Closing a live plug's housing and holding the plug to a 2 mm steel plate is this part's job, 8,000 times a year. Sizes are in mm back from the plate's front, down from its top edge and across from the plug's middle. The plate has notches 2.6 wide and 3 deep at -10 and +20, with 0.5 deep recesses below them in its front, and a bridge 84 down, 8 high, whose inner face is 4.5 back over a width of 15. Tapped M4 holes lie 17.5 to either side, 43.5 and 53.5 down, and their screws may stand out behind. The plug must hang there with 0.6 of play in height and come out by hand. The housing, 39.6 wide, spans 7.2 to 79 down with its rim 8.5 back. Four clips, faces 21 back, push forward with 30 N each, at -13.5, -5.5, 2.5 and 10.5 across and 35.8, 47.8, 59.8 and 71.8 down. Walls 1 thick part the housing into four lanes, one for each clip: each runs from 8.9 down, with its right side 7.8 to the right of the clip's middle, to 5.5 below that middle, and across beneath the lanes before it to -18.1. Leads 4.2 thick leave the top 18 back, from -11.5 in steps of 9.

The cover welds to the housing, so it shares that part's likely material, flame-retardant PA6 with 30 % glass. It is a 1.2 sheet with everything else standing on it, and blades in the mould form the undercut lugs and tongue without slides.

Two arms, 2.2 wide, hang in the notches, and their lugs reach down over the plate's front. Below, a tongue 15 wide and 1.4 thick slides behind the plate, and its barb snaps under the bridge, 0.6 below it. Passing the bridge bends the tongue 0.5 over about 9.6, a strain near 1.1 %. Pressing it towards the plate frees the plug.

In front of each clip stands a post 5 x 1.6, so 30 N gives about 4 MPa, and ribs pass the thrust to the plate's back. Low panels enter the housing's lanes, pads squeeze the leads by 0.3, and ridges 0.3 high melt to make the weld.

The part in CadQuery (millimetres):

```python
"""Plug cover: x runs across from the plug's middle, y back from the plate's front, z up from its top edge."""

import math

import cadquery as cq

PLAY, RUN = 0.15, 0.3  # a side in fixed seats; where a moulding slides on steel
HEIGHT = 190
SHEET = 2
RECESS_D = 0.5
BRIDGE_W = 8
BRIDGE_H = 4.5
BRIDGE_Z = 106
NOTCH_D = 3
OMEGA_H = 75
BUS_PITCH = 12
HOOK_Z = 174
WALL, BARB, CORNER, DRAFT, SHUT_OFF = 1.2, 0.8, 0.5, 0.6, 3
PLUG_FLOAT = 0.6  # the plug's play in height
LEAD_PITCH, LEAD_D, LEAD_Y, LEAD_SQUEEZE = 9, 4.2, 18, 0.3
LEAD_X = [-11.5 + k * LEAD_PITCH for k in range(4)]
POLE_PITCH, BUS_Z = 8, HOOK_Z - OMEGA_H / 2 - PLUG_FLOAT / 2 - HEIGHT
POLES = [(-13.5 + k * POLE_PITCH, BUS_Z - (k - 1.5) * BUS_PITCH) for k in range(4)]  # N, L1, L2, L3
PLUG_W, PLUG_Z = 39.6, (-79, -7.2)
COVER_Y = 7
FLOOR_Y = 22
WELD_RIDGE = 0.3
COVER_BACK = COVER_Y + WALL
RIM_Y = COVER_BACK + WELD_RIDGE
BARRIER, LANE_LEFT, LANE_RIGHT, LANE_TOP = 1, -18.1, 7.8, PLUG_Z[1] - 1.7  # the right side is taken from the pole
POCKET_H = BUS_PITCH - BARRIER
LUG_X, LUG_W, ARM_Y, ARM_H = (-10, 20), 2.2, (-2, 15.5), 4
RIB_X, COMB_X, COMB_TOP = (-7.8, 17.8), (-15, 2, 2 + LEAD_PITCH), 1.5
RELIEF_W, RELIEF_Z = LUG_W + 0.8, (PLUG_Z[1] - 0.4, 0.35 - NOTCH_D)
TONGUE_W, TONGUE_T, BARB_L = 15, 1.4, 3
TONGUE_BACK, TONGUE_TIP = BRIDGE_H - RUN, BRIDGE_Z - HEIGHT - BRIDGE_W / 2 - PLUG_FLOAT - BARB_L
CLIP_T = 1
CLIP_W = 5


def pad(x, z, y, draft=DRAFT):
    """A rectangle over the spans x and z, extruded with draft from y[0] to y[1]."""
    plane = cq.Plane((sum(x) / 2, y[0], sum(z) / 2), xDir=(1, 0, 0), normal=(0, y[1] - y[0], 0))
    width, height, depth = x[1] - x[0], z[1] - z[0], abs(y[1] - y[0])
    outline = cq.Workplane(plane).rect(width, height)
    if not draft:
        return outline.extrude(depth)
    shrink = 2 * depth * math.tan(math.radians(draft))
    return outline.workplane(offset=depth).rect(width - shrink, height - shrink).loft(ruled=True)


def span(middle, size):
    return middle - size / 2, middle + size / 2


def lane(pole, inset=0):
    """The low panel that enters a pole's lane: down beside the poles before it, then across beneath them"""
    x, z = POLES[pole]
    left, right, bottom, top = LANE_LEFT + inset, x + LANE_RIGHT - inset, z - POCKET_H / 2 + inset, LANE_TOP - inset
    side, roof = x + LANE_RIGHT - POLE_PITCH + BARRIER + inset, z + POCKET_H / 2 - inset
    points = [(left, bottom), (right, bottom), (right, top),
              *([(side, top), (side, roof), (left, roof)] if pole else [(left, top)])]
    return (
        cq.Workplane("XZ", origin=(0, COVER_BACK, 0))
        .polyline(points).close()
        .extrude(-2 * WELD_RIDGE)
        .edges("|Y").fillet(CORNER)
    )


def cover_reliefs():
    """The free room behind the lugs and behind the tongue."""
    reliefs = pad(span(0, TONGUE_W + 2), (TONGUE_TIP - 1, PLUG_Z[0]), (COVER_Y, TONGUE_BACK), SHUT_OFF)
    for x in LUG_X:
        reliefs = reliefs.union(pad(span(x, RELIEF_W), RELIEF_Z, (COVER_Y, RECESS_D - RUN), SHUT_OFF))
        reliefs = reliefs.union(pad(span(x, RELIEF_W), RELIEF_Z, (COVER_Y, LEAD_Y), -DRAFT))
    return reliefs


bottom, top = PLUG_Z
sheet = (COVER_Y, COVER_BACK)
cover = pad(span(0, PLUG_W), (bottom, -3.5), sheet, 0)

# The neutral's collar, and a comb between the leads
cover = cover.union(pad((COMB_X[0], RIB_X[0]), (top, COMB_TOP), sheet, 0))
for x in COMB_X + RIB_X:
    cover = cover.union(
        pad(span(x, WALL), (top + 1.5, COMB_TOP), (COVER_Y, LEAD_Y + 1 if x in COMB_X else ARM_Y[1]))
    )

# Arms lie in the plate's notches and hook over its front; ribs beside them bear on its back
for lug, rib in zip(LUG_X, RIB_X):
    cover = cover.union(pad(span(lug, LUG_W), (top, ARM_H), (COVER_Y, ARM_Y[0])))
    cover = cover.union(pad(span(lug, LUG_W), (-NOTCH_D, ARM_H), (COVER_Y, ARM_Y[1])))
    for y in (SHEET + RUN, ARM_Y[1]):
        cover = cover.union(pad(sorted((lug, rib)), (RELIEF_Z[1], 0), (COVER_Y, y)))
    for z in ((-36, COMB_TOP), (bottom, bottom + 20)):
        cover = cover.union(pad(span(rib, WALL), z, (COVER_Y, SHEET)))
cover = cover.union(
    cq.Workplane("YZ", origin=(LUG_X[0], 0, 0))
    .center(COVER_Y, ARM_H / 2)
    .circle(1.5)
    .extrude(LUG_X[1] - LUG_X[0])
)

# Panels enter the lanes, pads press the leads, and each clip rocks on a post
for pole, (x, z) in enumerate(POLES):
    cover = cover.union(lane(pole, PLAY))
    cover = cover.union(
        pad(span(LEAD_X[pole], LEAD_D - PLAY), (LANE_TOP - PLAY, top),
            (COVER_BACK, LEAD_Y - LEAD_D / 2 + LEAD_SQUEEZE - WELD_RIDGE))
    )
    cover = cover.union(
        pad(span(x, CLIP_W), span(z, 1.6), (COVER_BACK, FLOOR_Y - CLIP_T - WELD_RIDGE - PLAY))
    )

# A weld ridge under each wall, drawn before it melts and the plug closes by its height
melt, foot = (COVER_BACK, RIM_Y), 2 * WELD_RIDGE
for x, z in POLES:
    wall_x, wall_z = span(x + LANE_RIGHT + BARRIER / 2, foot), span(z - BUS_PITCH / 2, foot)
    cover = cover.union(pad(wall_x, (wall_z[0], LANE_TOP + BARRIER), melt, 30))
    cover = cover.union(pad((LANE_LEFT - BARRIER, wall_x[1]), wall_z, melt, 30))
cover = cover.union(pad(span(LANE_LEFT - BARRIER / 2, foot), (wall_z[0], LANE_TOP + BARRIER), melt, 30))
cover = cover.union(pad((LANE_LEFT - BARRIER, wall_x[1]), span(LANE_TOP + BARRIER / 2, foot), melt, 30))

# The tongue slides in the plate's bridge; its barb snaps through and ends the float
cover = cover.union(pad(span(0, TONGUE_W), (TONGUE_TIP, bottom + TONGUE_T), (COVER_Y, TONGUE_BACK - TONGUE_T)))
cover = cover.cut(cover_reliefs())
cover = cover.union(
    cq.Workplane("YZ", origin=(0, TONGUE_BACK, TONGUE_TIP))
    .polyline([(0, 0.3), (BARB, BARB_L - 0.7), (BARB, BARB_L), (0, BARB_L)])
    .close()
    .extrude(5, both=True)
)

result = cover
```
